Two rod antennas hang from the flat underside of a drone's hub plate, and each needs a holder. Measured from the hub's axis, the plate offers M3 nuts at radii of 140 and 156 mm on one radial line and ends at 178 mm. The rod is 15 mm thick, 128 mm long and weighs 16 g; its foot has an M3 thread, and its cable leaves the side 19 mm from the foot. The foot's centre belongs at radius 183 mm, 7 mm below the plate, with the rod leaning 12 degrees outward as it goes down. Expect sun, rain and a 20 N knock from a hand at the tip. Yearly need: 400.

The knock decides the shape: 20 N at about 130 mm is 2.6 N m. A 15.3 mm socket, nearly 13 mm deep, takes it on the rod's flanks, so the foot screw only keeps the rod in. The socket ends well before the cable's exit at 19 mm.

The block is 23 mm wide, which leaves 3.8 mm of wall beside the socket. A sideways knock pries over half that width: 2.6 / 0.0115 = 230 N, shared by the two plate screws. Their heads sit in recesses with 4 mm of plastic above them.

The foot screw goes in from the top, through a 2.8 mm web with its head sunk, before the block meets the plate. From there the underside tapers up to the inner end, where only the screws need material.

ASA stands sunlight. Printed on its flat top face, the block gets its slanted socket without tooling.

The part in CadQuery (millimetres):

```python
"""Antenna mount."""

import math
import cadquery as cq

ROD_R = 183
ROD_LEAN = 12
ROD_D = 15
ROD_SCREW = [(140, 0), (156, 0)]
EAR_T = 4

lean = math.radians(ROD_LEAN)
ROD_SEAT = cq.Plane(origin=(ROD_R, 0, -7), xDir=(0, 1, 0), normal=(math.sin(lean), 0, -math.cos(lean)))

tail = ROD_SCREW[0][0] - 5
part = (
    cq.Workplane("XZ")
    .polyline([(tail, 0), (ROD_R + 11, 0), (ROD_R + 14, -17), (ROD_R - 9, -22), (tail, -10)])
    .close()
    .extrude(11.5, both=True)
    .edges("|Y")
    .edges("not >Z")
    .fillet(2)
)

for d, z, depth in ((ROD_D + 0.3, -0.1, 25), (3.4, -4, 5), (6.5, -12.9, 10)):   # socket, and the screw in the rod's foot
    part = part.cut(cq.Workplane(ROD_SEAT).workplane(offset=z).circle(d / 2).extrude(depth))

for d, z in ((3.4, 0), (6.5, -EAR_T)):
    part = part.cut(cq.Workplane("XY", origin=(0, 0, z)).pushPoints(ROD_SCREW).circle(d / 2).extrude(-20))

result = part
```
